Between a relay's live contact leaves and its floating armature we need insulation that rocks with both. Datum: the hinge edge, armature upright; y forward from its rear face, z up.

- Armature: 1.2 thick, x ±8.2, z -13.2 to 2.2. A hook on top, x ±1.05, reaches z 5.0 and holds a spring loop 3.6 wide, which reaches y 1.8.
- Yoke's ears: x ±6.7 to 8.5, z -1.5 to 0, reaching y 1.0.
- Carrier: flat back at y 1.9, with two 1.6 studs at x ±5.5, z -5.2, that go on through the armature.
- Leaves: rear faces at y 3.07. Flexible leads pass over the top beside the hook.
- Cover: inside x ±9.3.

It sees 240 V and up to 115 °C, and has to be V-0. Yearly need: 1,000,000.

At 115 °C and V-0, I choose PBT-GF30 V0, injection moulded. The space between armature and carrier sets the plate's thickness at 0.7. Two 1.8 holes let the studs through, so the plate is trapped and needs no fastener.

The path round an edge matters as much as the plate. It overlaps the armature by 0.7 at the sides and 0.9 at the bottom. Lips wrap back beside the steel, 0.6 deep, and under it, 1.1 deep. The side lips stop at z -2.0, below the yoke's ears.

A hood covers the hook and the spring's loop. It is 4.0 wide inside, from z 1.3 to 5.2, and open at the top and rear so that the loop can be hooked on. Its front is at y 2.9, just behind the leaves. The front corners have R1.0 where the flexible leads pass.

The model, in CadQuery:

```python
"""Shield. It insulates the leaves from the armature and the spring."""

import cadquery as cq

PLAY = 0.1
YOKE_T = 1.5
ARMATURE_T, ARMATURE_X, ARMATURE_L, ARMATURE_TOP = 1.2, 8.2, 13.2, 2.2
SHIELD_T, SHIELD_X, SHIELD_L, SHIELD_TOP = 0.7, 8.9, 14.1, 3.0
HOOD_X, HOOD_Y, HOOD_Z, HOOD_TOP, HOOD_T = 2.0, 2.2, 1.3, 5.2, 0.7  # the room for the spring's loop
HOOD_R = 0.3  # inside; the inner leads pass round the hood's front corners
BAR_Z = -5.2
STUD_X = 5.5
STUD_HOLE = 1.8
STUDS = [(-STUD_X, BAR_Z), (STUD_X, BAR_Z)]


def mirrored(half):
    """The corners of a whole outline from those of its right half."""
    return half + [(-u, v) for u, v in reversed(half)]


def slab(y, thick, top):
    """A plate from the shield's lower edge up to top, with its lower corners rounded."""
    return (
        cq.Workplane("XY")
        .box(2 * SHIELD_X, thick, SHIELD_L + top, centered=(True, False, False))
        .translate((0, y, -SHIELD_L))
        .edges("|Y and <Z")
        .fillet(1.2)
    )


def hood(wall):
    """The room for the spring's loop, grown by wall."""
    return (
        cq.Workplane("XY")
        .box(
            2 * (HOOD_X + wall),
            HOOD_Y + wall - ARMATURE_T,
            HOOD_TOP - HOOD_Z + wall,
            centered=(True, False, False),
        )
        .translate((0, ARMATURE_T, HOOD_Z - wall))
        .edges("|Z and >Y")
        .fillet(HOOD_R + wall)
    )


# the armature's room, without the notches and the hook above the lips
ARMATURE_CORNERS = mirrored([
    (ARMATURE_X - 1.5, -ARMATURE_L), (ARMATURE_X, 1 - ARMATURE_L),
    (ARMATURE_X, ARMATURE_TOP),
])
armature = (
    cq.Workplane("XZ", origin=(0, ARMATURE_T, 0))
    .polyline(ARMATURE_CORNERS)
    .close()
    .offset2D(PLAY, "intersection")
    .extrude(ARMATURE_T)
    .edges("|Y")
    .fillet(0.6 + PLAY)
)

shield = (
    slab(ARMATURE_T, SHIELD_T, SHIELD_TOP)
    .edges("|Y and >Z")
    .fillet(1.6)
    .faces("<Y")
    .workplane(origin=(0, 0, 0))
    .pushPoints(STUDS)
    .hole(STUD_HOLE)
)

for top, deep in [(-YOKE_T - 0.5, ARMATURE_T / 2), (1 - ARMATURE_L, ARMATURE_T - PLAY)]:  # lips beside the armature and under it
    shield = shield.union(slab(ARMATURE_T - deep, deep, top).cut(armature))

shield = shield.union(hood(HOOD_T)).cut(hood(0))  # hood round the spring's hook

result = shield
```
